- One sheet of a servo motor's stator stack, 80 mm long. It carries the flux and twelve coils, one on each tooth.
- Datum: the motor's axis, with a tooth at 0°.
- Outside: an aluminium frame with a 165 H6 bore, shrunk on hot. It must still grip at 120 °C; aluminium outgrows the stack by 0.0019 mm/K.
- Inside: an eight-pole magnet rotor, 103.5 mm across, needing 0.75 mm of running gap.
- Each coil: 72 turns of wire, 1.26 mm over the enamel. A 2.6 mm winding needle enters each slot from the bore.
- End insulators locate by four 3 mm pegs at radius 77.5, at 30°, 120°, 210° and 300°.
- The sheets are joined by four seams along the outside, and a fixture must find the stack's angle.
- Flux alternates at 133 Hz, at most 267 Hz.
- 160 a motor, 1.6 million a year.

With 1.6 million sheets a year, this is a stamping in 0.5 mm M400-50A. The bore is 105 mm, which gives the 0.75 mm gap.

The outside is 165.25 ± 0.02 mm. At its loosest that is 0.205 mm tight in the frame, and 0.205 / 0.0019 = 108 K of warming uses it up, near 130 °C. This band needs a close die, but saves pins and adhesive.

The teeth are 14 mm wide with parallel flanks, so the wire lies in straight layers. A tooth's flux splits two ways in the yoke, which therefore needs at least 7 mm; about 7.5 mm stands behind each slot. The mouths are 3.5 mm wide, to pass the 2.6 mm needle.

The 3.4 mm peg holes lie behind teeth, where the yoke is widest. So do four grooves in the rim, about 1.3 mm deep, which keep the weld seams below the surface and give the fixture its angle.

CAD program (FreeCAD, mm):

```python
"""Stator lamination."""

import math
import FreeCAD as App
import Part
from FreeCAD import Vector

STATOR_D = 165
STATOR_BORE = 105
SHEET = 0.5
STATOR_TIGHT = 0.25  # the frame goes on at 180 C, and at its loosest grips up to 130 C
SLOTS, TOOTH_W, SHOE_AT, YOKE_AT, SLOT_FLOOR_AT, SLOT_MOUTH = 12, 14, 54.2, 73.3, 75, 3.5
GROOVE_W, GROOVE_DEEP, PUNCH_R = 4, 1.2, 0.25
PEG_HOLE = 3.4
PEG_AT = 77.5
PEG_ANGLE = 30

ORIGIN = Vector(0, 0, 0)
Z = Vector(0, 0, 1)


def polar(radius, angle):
    return radius * math.cos(math.radians(angle)), radius * math.sin(math.radians(angle))


def beside_tooth(along, across):
    """A point of the slot about +x, from its place along and across the tooth below that slot."""
    return App.Rotation(Z, -180 / SLOTS).multVec(Vector(along, across, 0))


def slot_wall(inset=0):
    """Half the wall of the slot about +x, or of a lining that thick: mouth, shoe, flank, yoke, floor."""
    cos, sin = polar(1, 180 / SLOTS)
    shoe, flank, yoke, floor = SHOE_AT + inset, TOOTH_W / 2 + inset, YOKE_AT - inset, SLOT_FLOOR_AT - inset
    mouth = (SHOE_AT * sin - SLOT_MOUTH / 2) / cos
    return [beside_tooth(*p) for p in ((shoe, mouth), (shoe, flank), (yoke, flank), (yoke, (floor - yoke * cos) / sin))]


def both_sides(half):
    return [*half, *[Vector(p.x, -p.y, 0) for p in reversed(half)]]


def stator_slot():
    """One slot, about +x, between two parallel teeth. It runs out into the bore."""
    points = both_sides([Vector(STATOR_BORE / 2 - 2, -SLOT_MOUTH / 2, 0), *slot_wall()])
    slot = Part.Face(Part.makePolygon([*points, points[0]])).extrude(Vector(0, 0, SHEET))
    corners = [e for e in slot.Edges if abs(e.CenterOfMass.z - SHEET / 2) < 1e-6]
    return slot.makeFillet(PUNCH_R, corners)


lamination = Part.makeCylinder((STATOR_D + STATOR_TIGHT) / 2, SHEET)

# the seam of the bore lies in a slot mouth, so that no tooth tip is split
bore = Part.makeCylinder(STATOR_BORE / 2, SHEET).rotated(ORIGIN, Z, 180 / SLOTS)
lamination = lamination.cut(bore)

slot = stator_slot()
lamination = lamination.cut([slot.rotated(ORIGIN, Z, (i + 0.5) * 360 / SLOTS) for i in range(SLOTS)])

# for the seams that hold the stack, and for the fixture that clocks it in the frame
groove = Part.makeCylinder(GROOVE_W / 2, SHEET, Vector(STATOR_D / 2 - GROOVE_DEEP + GROOVE_W / 2, 0, 0))
lamination = lamination.cut([groove.rotated(ORIGIN, Z, i * 90) for i in range(4)])

peg_hole = Part.makeCylinder(PEG_HOLE / 2, SHEET, Vector(PEG_AT, 0, 0))
lamination = lamination.cut([peg_hole.rotated(ORIGIN, Z, PEG_ANGLE + i * 90) for i in range(4)])

result = lamination.removeSplitter()
Part.show(result)
```
